- Holds the moving end of a cable chain on a robot arm.
- Datum: the arm's rear end face, at its top edge and mid-thickness (x to the right, y to the rear, z up; mm).
- The arm is 15 thick. Its end face has M4 threads at z −10 and −28.
- The chain's end is 24 wide, its top face at z +21. Its two M3 threads open upward at x −23.5 and −13.5, y 18.
- The chain runs in x and rolls as the arm travels. Allow 10 N in any direction for its weight and drag.
- The cabinet's rear panel is at y 33.5, and its side wall comes as near as x −53.
- Dry, inside a closed cabinet, with cables passing close by.
- Needed: 300 a year.

Two faces at right angles have to be joined: the arm's upright end and the top of the chain. One bend in 1.52 mm sheet does it. Stainless steel 304 needs no coating. The laser leaves the cut edges sharp, though, which could chafe the cables close by, so the outline's edges are brushed to a break of 0.3 mm between the laser and the brake.

The upright leg is 35 mm wide and runs 36 mm down the arm's end, over both M4 screws. The top leg reaches 30 mm to the rear and covers the chain's full width; it ends 3.5 mm short of the rear panel. Both legs extend to the left of the arm, past the chain's screws.

The top leg lies 1 mm above the chain, a gap for the chain's screws to close or a washer to fill. The worst 10 N load pulls the top leg to the rear, 33 mm above the upper M4 screw, and bends the upright leg with about 28 MPa at that screw's hole. The inside bend radius equals the thickness.

The part in CadQuery (millimetres):

```python
"""X chain lug."""

import cadquery as cq

CLEAR = {3: 3.4, 4: 4.5}
CHAIN_HIGH = 20
CHAIN_HOLES = (6, 16)
SKIN = 1.52
EDGE_BREAK = 0.3  # brushed on the outline's cut edges, for the cables close by; screws cover the holes
TRAY_TOP = 377
X_CHAIN, X_CHAIN_SIZE = (-220, 518, TRAY_TOP), (42, 153, 233)
ARM_LEFT, ARM_RIGHT, ARM_BACK = -278, -263, 500

# The room that the lug takes. Its origin is the middle of its block's underside.
LEFT, RIGHT = -298, ARM_RIGHT
FRONT, BACK = ARM_BACK, 530
BOTTOM, TOP = 424, TRAY_TOP + 2 * X_CHAIN_SIZE[0] + CHAIN_HIGH + 1 + SKIN
wide, deep, high = RIGHT - LEFT, BACK - FRONT, TOP - BOTTOM
middle_x, middle_y = (LEFT + RIGHT) / 2, (FRONT + BACK) / 2

# Folded sheet: the wall against the arm, the bend and the top
outer = 2 * SKIN
lug = (
    cq.Workplane("YZ")
    .moveTo(-deep / 2, 0)
    .lineTo(-deep / 2, high - outer)
    .tangentArcPoint((outer, outer))
    .lineTo(deep / 2, high)
    .lineTo(deep / 2, high - SKIN)
    .lineTo(-deep / 2 + outer, high - SKIN)
    .tangentArcPoint((-SKIN, -SKIN))
    .lineTo(-deep / 2 + SKIN, 0)
    .close()
    .extrude(wide / 2, both=True)
    .faces("|X or <Z or >Y")  # the cut faces: both sides and the two legs' ends
    .edges()
    .chamfer(EDGE_BREAK)
)

# Clearance holes for the X lug screws
screw_x = (ARM_LEFT + ARM_RIGHT) / 2 - middle_x
X_LUG_SCREWS = (
    cq.Workplane("XZ", origin=(0, -deep / 2 + SKIN, 0))
    .pushPoints([(screw_x, z - BOTTOM) for z in (432, 450)])
    .circle(CLEAR[4] / 2)
    .extrude(8)
)

# Holes for the screws of a drag chain's moving end
radius, fixed, moving = X_CHAIN_SIZE
chain_end = (
    cq.Workplane("XY", origin=(0, 0, X_CHAIN[2] + 2 * radius + CHAIN_HIGH - BOTTOM))
    .pushPoints([(X_CHAIN[0] + fixed - moving + x - middle_x, X_CHAIN[1] - middle_y) for x in CHAIN_HOLES])
    .circle(CLEAR[3] / 2)
    .extrude(25)
)

result = lug.cut(X_LUG_SCREWS).cut(chain_end)
```
